Each supply cable that enters our wall-mounted car charger from below needs a clamp, so that a tug on it doesn't reach the live terminals. One design has to serve every cable from 10 to 19 mm.

Take the datum midway between the tops of two screw towers, with z pointing away from the wall. The towers are 28 mm apart across the cable and take 3.5 mm screws. Between them stands a saddle, 2.5 mm thick along the cable. Its top is at z −8.5, and its trough has a radius of 9 mm and its lowest point at z −13.5.

The charger's body closes the space at z 14. The neighbouring cable's clamp is centred 43 mm to one side, so stay within 42 mm across the cable.

It works at −30 to +50 °C beside 400 V wiring. We need 80,000 a year.

A range of 10 to 19 mm is too wide for one set of teeth, so the clamp is reversible. One face has teeth 4.5 mm long, the other 1.5 mm. Screwed right down, the long teeth leave 13.5 − 4.5 = 9 mm above the trough, which grips a 10 mm cable. Turned over, the short ones leave 12 mm, for cables from 14 mm up.

The teeth stand in pairs astride the saddle. The long ones clear it by 0.7 mm on each side, so they push the jacket down beside it and kink the cable slightly.

I mould it in flame-retardant, glass-filled polyamide. The bar is 4 mm thick, to stay stiff across the 28 mm between screws. Its 3.8 mm holes pass the 3.5 mm screws.

The largest cable is tight. A 19 mm cable rests on the trough's edges with its top at z 6. Even with the inner teeth fully sunk, the outer ones reach 6 + 4 + 4.5 = 14.5, half a millimetre too high unless the cable is squashed. That size is to be tested.

The model, in OpenSCAD:

```openscad
// Cable clamp. The long teeth grip cables of 10 to 14; turned over, it takes 14 to 19.

$fn = 96;

// walls, ribs, and the plates that carry load
T = 2.5;
RIB = 1.6;
STOUT = 4;
DRAFT = 1;
CLEAR = 3.8;
CLAMP_SPAN = 28;
CLAMP_T = STOUT;
CLAMP_TEETH = [4.5, 1.5];
eps = 0.01;

// A drafted plate with round corners: true to size at z = 0, narrower toward the top.
module plate(w, h, r, t, angle = DRAFT) {
    hull()
        for (x = [-1, 1], y = [-1, 1])
            translate([x * (w / 2 - r), y * (h / 2 - r), 0])
                cylinder(h = t, r1 = r, r2 = r - t * tan(angle));
}

// A drafted tooth, true to size at z = 0, with its root sunk by eps.
module tooth(w, t, h, angle) {
    inset = 2 * h * tan(angle);
    hull() {
        translate([0, 0, -eps])
            linear_extrude(eps)
                square([w, t], center = true);
        linear_extrude(h, scale = [(w - inset) / w, (t - inset) / t])
            square([w, t], center = true);
    }
}

difference() {
    union() {
        plate(CLAMP_SPAN + 10, 11, 4, CLAMP_T);
        for (y = [-3.2, 3.2]) translate([0, y, 0]) {  // teeth, astride the saddle
            mirror([0, 0, 1]) tooth(16, T, CLAMP_TEETH[0], 6);
            translate([0, 0, CLAMP_T]) tooth(16, RIB, CLAMP_TEETH[1], 10);
        }
    }
    for (x = [-1, 1])
        translate([x * CLAMP_SPAN / 2, 0, -eps])
            cylinder(h = CLAMP_T + 2 * eps, d = CLEAR);
}
```
